In a toy's wheel drive this part joins the axle to a slipping gear and lets a light barrier count the wheel's rotation, with an edge at least every 3 mm of floor under a 40 mm tyre. Measured along the axle from the gearbox's middle, its seat is 2.2 mm in diameter, knurled from 3 to 7.5 mm, and ends at a shoulder at 8 mm. There the gear's face, 9.4 mm across, has six radial notches 0.7 mm deep with 45 degree flanks, 1.88 mm wide at the face and running from a radius of 2.4 mm out through the rim. A spring presses the gear inward with up to 13 N, and it slips at 70 mN m. A wall ends at 1.6 mm. The barrier's slot is 3 mm wide, centred at 5.6 mm, and spans radii 7.8 to 11.6 mm. A neighbouring hub comes within 11.3 mm of the axis. Yearly need: 120,000.

One moulding can do both jobs, since coupling and counting happen on the same axle. At 126 mm a turn, 3 mm needs 42 edges. A disc with 24 slots gives 48, or one per 2.6 mm.

The disc is 1.2 mm thick, so it has 0.9 mm free on each side in the barrier. Its radius of 10.4 mm clears the neighbouring hub by 0.9 mm.

Six teeth with 45 degree flanks stand on the outer face. At 70 mN m and a mean radius of 3.5 mm they share 20 N. Acetal slides well when they ride over, and black acetal stops the light.

The spring pushes the dog away from its shoulder. The bore is only 0.02 mm tight on the plain seat, and the knurl holds the thrust and the torque. The hub ends at 2.7 mm, 1.1 mm from the wall, so a gate mark on that end can't rub.

The model, in FreeCAD:

```python
"""Clutch dog. With the encoder's disc; it is black, so that the vanes stop the light."""

import math
import FreeCAD as App
import Part
from FreeCAD import Vector

DRAFT = 1
PIN_DRAFT = 0.6
DOG_SEAT_D = 2.2
HUB_PRESS = 0.02
GEAR_ROOM = (1.6, 21.8)
OUTPUT_X = 17
CLUTCH_X = 8
CLUTCH_D = 9.4
CLUTCH_TEETH = 6
CLUTCH_TOOTH_H = 0.6
VANES, VANE_R, DISC_X, DISC_T, DOG_HUB_D = 24, (7.8, 10.4), 5.6, 1.2, 6.6
DOG_END = GEAR_ROOM[0] + 1.1  # the dog's hub, whose end bears its gate, stays clear of the middle wall


def tan(degrees):
    return math.tan(math.radians(degrees))


def post(x, y, z0, z1, d, draft=PIN_DRAFT):
    """A round post that has the diameter d at z0 and narrows toward z1."""
    base, axis, high = Vector(x, y, z0), Vector(0, 0, z1 - z0), abs(z1 - z0)
    if draft:
        return Part.makeCone(d / 2, d / 2 - high * tan(draft), high, base, axis)
    return Part.makeCylinder(d / 2, high, base, axis)


def slab(corners, x0=-80, x1=80):
    """An outline of y, z corners, drawn out along x."""
    points = [Vector(x0, y, z) for y, z in corners]
    return Part.Face(Part.makePolygon(points + points[:1])).extrude(Vector(x1 - x0, 0, 0))


def clutch_teeth(by=0):
    """Radial teeth with flanks of 45 degrees, standing on the clutch's face."""
    high, half = CLUTCH_TOOTH_H + 2 * by, 0.9 + by
    corners = [(-half - 0.2, -0.2), (half + 0.2, -0.2), (half - high, high), (high - half, high)]
    tooth = slab(corners, 2.6 - 4 * by, CLUTCH_D / 2 - 0.3 + 20 * by).translated(Vector(0, 0, CLUTCH_X))
    return [tooth.rotated(Vector(0, 0, 0), Vector(0, 0, 1), 360 * k / CLUTCH_TEETH) for k in range(CLUTCH_TEETH)]


(root, tip), near = VANE_R, DISC_X - DISC_T / 2
width = math.pi * (root + tip) / (2 * VANES)
gap = Part.makeBox(tip, width, DISC_T, Vector(root, -width / 2, near))
dog = Part.makeCylinder(tip, DISC_T, Vector(0, 0, near))
dog = dog.cut([gap.rotated(Vector(0, 0, 0), Vector(0, 0, 1), 360 * k / VANES) for k in range(VANES)])
dog = dog.fuse([post(0, 0, CLUTCH_X, DISC_X, CLUTCH_D, -DRAFT), post(0, 0, DOG_END, DISC_X, DOG_HUB_D, -DRAFT)])
dog = dog.removeSplitter()
dog = dog.cut([post(0, 0, 0, OUTPUT_X, DOG_SEAT_D - HUB_PRESS, 0), post(0, 0, CLUTCH_X - 0.15, CLUTCH_X, DOG_SEAT_D - HUB_PRESS, -45)])
dog = dog.fuse(clutch_teeth()).removeSplitter()

result = dog
Part.show(result)
```
